- One side plate of a tilting camera cradle, on the side without the drive. It links the tilt pin to the cradle's upper cross bar.
- Datum: the tilt axis, with the lens level.
- Cross bar: its end face is 10 mm deep and 24 mm high, centred 112 mm behind and 97 mm above the axis, with two M5 threads one above the other, 14 mm apart.
- Tilt pin: a 20 mm spigot 6 mm long, a 40 mm flange and four M4 threads on a 30 mm circle. The flange's face lies 6 mm outboard of the bar's end face. Cables run through the pin.
- A fixed fork foot begins 5 mm outboard of the flange's face.
- Load: 60 N at the pin, from any direction in the plate's plane as the cradle tilts. The pin floats, so there is no side thrust.
- Rain. Ten a year.

The two joints lie 148 mm apart on a diagonal, so the plate is a straight diagonal arm and nothing more. This leaves the space below it open for the cables that come out of the pin.

It is laser-cut from 6 mm 6061-T6, the distance between the bar's end and the pin's flange. The hub is 50 mm across to back the 40 mm flange. Its 20 mm bore is finished on the mill, since a laser-cut edge is too rough to centre the pin.

The arm is about 30 mm wide. The load is small: 60 N x 148 mm = 8.9 N m at the bar. Four 14 mm holes can therefore come out of the arm, with at least 5.8 mm left beside them. Large fillets, 14 mm, blend hub and arm.

The model, in CadQuery:

```python
"""Idler cheek. With the lens level, X runs backward and Y up; the tilt axis is at HUB_AT, 3 mm behind the origin and 11 mm above it."""

import cadquery as cq

CLEAR = {3: 3.4, 4: 4.5, 5: 5.5, 6: 6.6}
LEAD_IN = 0.5
HUB_AT = (3, 11)  # the tilt axis passes through the cradle's centre of gravity
HUB_BORE = 20
HUB_PCD = 30
CHEEK_T = 6
BACK_X = 120  # rear faces of both cross bars
UPPER_BAR = (10, 24)
UPPER_Z = 108
UPPER_X = BACK_X - UPPER_BAR[0] / 2
UPPER_ENDS = [(0, -7), (0, 7)]

UPPER_SCREWS = [(UPPER_X + x, UPPER_Z + z) for x, z in UPPER_ENDS]
CHEEK_TOP = UPPER_Z + UPPER_BAR[1] / 2 + 1

# neck: the corners of its outline that count from the tilt axis
neck = [(HUB_AT[0] + x, HUB_AT[1] + y) for x, y in [(-10, 10), (10, -10)]]
back = [(BACK_X + 2, UPPER_Z - 18), (BACK_X + 2, CHEEK_TOP), (BACK_X - 14, CHEEK_TOP)]
windows = [(38 + 18 * k, 38 + 16 * k) for k in range(4)]

hub = (
    cq.Workplane(cq.Plane(origin=(*HUB_AT, 0), xDir=(1, 1, 0), normal=(0, 0, 1)))
    .circle(25)
    .extrude(CHEEK_T / 2, both=True)
)

plate = (
    cq.Workplane("XY")
    .polyline(neck + back)
    .close()
    .extrude(CHEEK_T / 2, both=True)
    .edges("|Z")
    .filter(lambda e: e.Center().y > 60)
    .fillet(4)
    .union(hub)
)

# The corners of the outline in which a cutter leaves its radius.
plate = plate.edges("|Z").filter(lambda e: e.Center().x < 60).fillet(14)

# Hub bore with a lead-in at both ends
plate = (
    plate.faces(">Z")
    .workplane(origin=(*HUB_AT, 0))
    .hole(HUB_BORE)
    .edges("%CIRCLE")
    .filter(lambda e: abs(e.radius() - HUB_BORE / 2) < 0.01)
    .chamfer(LEAD_IN)
)

result = (
    plate.faces(">Z")
    .workplane(origin=(*HUB_AT, 0))
    .polarArray(HUB_PCD / 2, 45, 360, 4)
    .hole(CLEAR[4])
    .faces(">Z")
    .workplane(origin=(0, 0, 0))
    .pushPoints(windows)
    .hole(14)
    .faces(">Z")
    .workplane(origin=(0, 0, 0))
    .pushPoints(UPPER_SCREWS)
    .hole(CLEAR[5])
)
```
